Background: a quadcopter's thin-walled square arms are clamped between two hub plates. Two of these parts in each arm must locate it and keep the screws from crushing it. Forty are needed a year.

- The tube is 10 mm high with 1 mm walls. Measured from its underside, the floor ends at 1 mm and the top face is at 10 mm.
- It has a 4.5 mm reamed hole in the floor and a 6.1 mm hole in the top wall; the part goes in from above and must stay in when the hub is open.
- The plates lie on the tube's faces. They are 1.5 mm thick, with 4.7 mm holes, and must slide on and off.
- An M3 screw or stud comes from each side and reaches 4.2 to 4.5 mm past the tube's face.
- A bad landing loads one such place by up to 270 N along the screw.

One turned part does three jobs: strut, dowel and nut. It is 6061-T6 bar, light and easily tapped.

The 6 mm body stands on the tube's floor and ends flush with its top face. The lower screw therefore clamps its plate and the tube's floor against the body's lower shoulder, and the upper screw or stud clamps its plate against the body's top. Each clamp closes at its own end, and the walls aren't squeezed together.

Both ends are 4.54 mm in diameter. The lower one presses into the 4.5 mm floor hole with 0.04 mm of interference, which holds the sleeve while the hub is open. In the plates' 4.7 mm holes the same diameter slides with 0.16 mm of clearance.

Each end stands 1.2 mm out of the tube. That is 0.3 mm less than the plate's thickness, so a screw's head always pulls on the plate. The whole length is 12.4 mm.

An M3 thread runs right through. Each screw or stud engages at least 5.4 mm of it, nearly two diameters, and the two tips stay at least 1 mm apart. Chamfers of 0.3 mm lead the ends into their holes.

The model, in CadQuery:

```python
"""Arm sleeve. Dowels an arm to both hub plates, keeps the screws from crushing the tube, and takes a screw from each side.

Heights are from the sleeve's lower end, 1.2 mm below the tube's underside.
"""

import cadquery as cq

TUBE, TUBE_WALL = 10, 1
SLEEVE_CHAMFER = 0.2
ARM_SLEEVE_D = 6
DOWEL_D = 4.54
DOWEL_L = 1.2
DOWEL_CHAMFER = 0.3

ARM_SLEEVE_L = TUBE + 2 * DOWEL_L
ARM_SLEEVE_SHOULDERS = (DOWEL_L + TUBE_WALL, DOWEL_L + TUBE)

(lower, upper), dowel, body, c, d = ARM_SLEEVE_SHOULDERS, DOWEL_D / 2, ARM_SLEEVE_D / 2, SLEEVE_CHAMFER, DOWEL_CHAMFER
sleeve = (
    cq.Workplane("XZ")
    .polyline([(0, 0), (dowel - d, 0), (dowel, d), (dowel, lower), (body - c, lower), (body, lower + c), (body, upper - c), (body - c, upper),
               (dowel, upper), (dowel, ARM_SLEEVE_L - d), (dowel - d, ARM_SLEEVE_L), (0, ARM_SLEEVE_L)])
    .close()
    .revolve(360, (0, 0), (0, 1))
)
bore = cq.Workplane("XY").circle(1.5).extrude(ARM_SLEEVE_L)

result = sleeve.cut(bore)
```
